A circuit breaker's contacts stay closed only while this catch is held; once let go, it must swing clear even if the handle is held on. Take its pivot, a 1.5 mm pin, as the datum. A link of 1.2 mm wire pushes on it with 25 N, 4.5 mm from the pivot, along a line that passes the pivot at 1.7 mm. A trip lever holds it 10 mm from the pivot, in nearly the same direction as the link's end, with a step that overlaps by 0.5 mm; the lever's own pivot is 12.5 mm from the datum. A second 1.5 mm pin, 3.6 mm from the datum and 133° round from the latch in the direction of release, must limit the swing to 44.5° that way and 13° back. The space is 1.8 mm thick. 1,000,000 a year.

The latch edge must stay sharp through thousands of releases under 25 × 1.7 / 10 = 4.3 N. So the catch is blanked from 1 mm case-hardening steel and hardened, which gives a hard edge on a tough core. A flat plate needs no forming and leaves 0.8 mm of the space free.

The latch face stands square to the line from the lever's pivot, 7.5 mm from it. With 10 mm to the catch's own pivot, this makes a right angle (7.5² + 10² = 12.5²). The load then points straight at the lever's pivot and cannot turn the lever, so it resists the release by friction alone.

The holes are 1.6 mm for the pin and 1.3 mm for the link. An open notch straddles the second pin. Its two flanks lie 81.5° apart and meet the pin at the ends of the 57.5° swing, so no separate stop is needed. At least 1.1 mm of steel remains between notch and pivot hole.

CAD program (FreeCAD, mm):

```python
"""Catch. The origin is the trip lever's pivot; the catch's own pivot, the brief's datum, is at CATCH_PIVOT."""

import FreeCAD as App
import Part
from FreeCAD import Vector
from math import acos, asin, cos, degrees, radians, sin, sqrt, tan

PLAY = 0.1
LINK_D = 1.2
CATCH_R = 12.5
CATCH_ANGLE = 104
CATCH_LONG = 10
CATCH_T = 1
EYE_R, EYE_ANGLE = 4.5, -114  # the link pushes close by the catch's pivot, so the latch bears a sixth of its force
PIN_D = 1.5
CATCH_SWING, STOP_R, STOP_ANGLE = (-13, 44.5), 3.6, 20  # a pin in a notch of the catch ends its swing


def polar(r, angle, about=(0, 0)):
    return about[0] + r * cos(radians(angle)), about[1] + r * sin(radians(angle))


def turned(point, angle, about=(0, 0)):
    """A point (with its corner radius, if it has one) of a frame that is turned by angle and stands at about."""
    return (*polar(point[1], angle + 90, polar(point[0], angle, about)), *point[2:])


def outline(*points):
    """A face from corners (x, y) or (x, y, radius)."""
    corners = [Vector(p[0], p[1], 0) for p in points]
    bends = []  # where each corner starts and ends, with the middle of its arc between
    for i, p in enumerate(points):
        corner = corners[i]
        if len(p) == 2:
            bends.append((corner, None, corner))
            continue
        r = p[2]
        back = (corners[i - 1] - corner).normalize()
        ahead = (corners[(i + 1) % len(corners)] - corner).normalize()
        half = back.getAngle(ahead) / 2
        inward = (back + ahead).normalize()
        bends.append((corner + back * (r / tan(half)),
                      corner + inward * (r / sin(half) - r),
                      corner + ahead * (r / tan(half))))
    edges = []
    for (start, middle, end), following in zip(bends, bends[1:] + bends[:1]):
        if middle is not None:
            edges.append(Part.Arc(start, middle, end).toShape())
        edges.append(Part.LineSegment(end, following[0]).toShape())
    return Part.Face(Part.Wire(edges))


CATCH_PIVOT = polar(CATCH_R, CATCH_ANGLE)
CATCH_EYE = polar(EYE_R, EYE_ANGLE, CATCH_PIVOT)
LATCH_R = sqrt(CATCH_R**2 - CATCH_LONG**2)  # the latch's load points at the lever's pivot, so it cannot turn the lever
LATCH_ANGLE = CATCH_ANGLE + degrees(acos(LATCH_R / CATCH_R))
HEEL, HORN = (STOP_ANGLE - end + s * degrees(asin(PIN_D / 2 / STOP_R)) for end, s in zip(CATCH_SWING, (1, -1)))
CATCH_OUTLINE = [
    *[turned(p, LATCH_ANGLE) for p in ((LATCH_R - 2.2, -4.4, 1.5), (LATCH_R, -2.2, 0.6), (LATCH_R, 0), (LATCH_R + 1.6, -0.3, 0.5),
                                       (LATCH_R + 2.3, -CATCH_LONG - 2, 2))],
    *[turned(p, HEEL, CATCH_PIVOT) for p in ((4.3, 1.6, 0.6), (4.3, 0, 0.5), (2.6, 0, 0.5))],
    *[turned(p, HORN, CATCH_PIVOT) for p in ((2.6, 0, 0.5), (4.4, 0, 0.5))]]
CATCH_HOLES = [(CATCH_PIVOT, PIN_D + PLAY), (CATCH_EYE, LINK_D + PLAY)]

catch = outline(*CATCH_OUTLINE).extrude(Vector(0, 0, CATCH_T))
for at, d in CATCH_HOLES:
    catch = catch.cut(Part.makeCylinder(d / 2, CATCH_T, Vector(*at, 0)))

result = catch
Part.show(result)
```
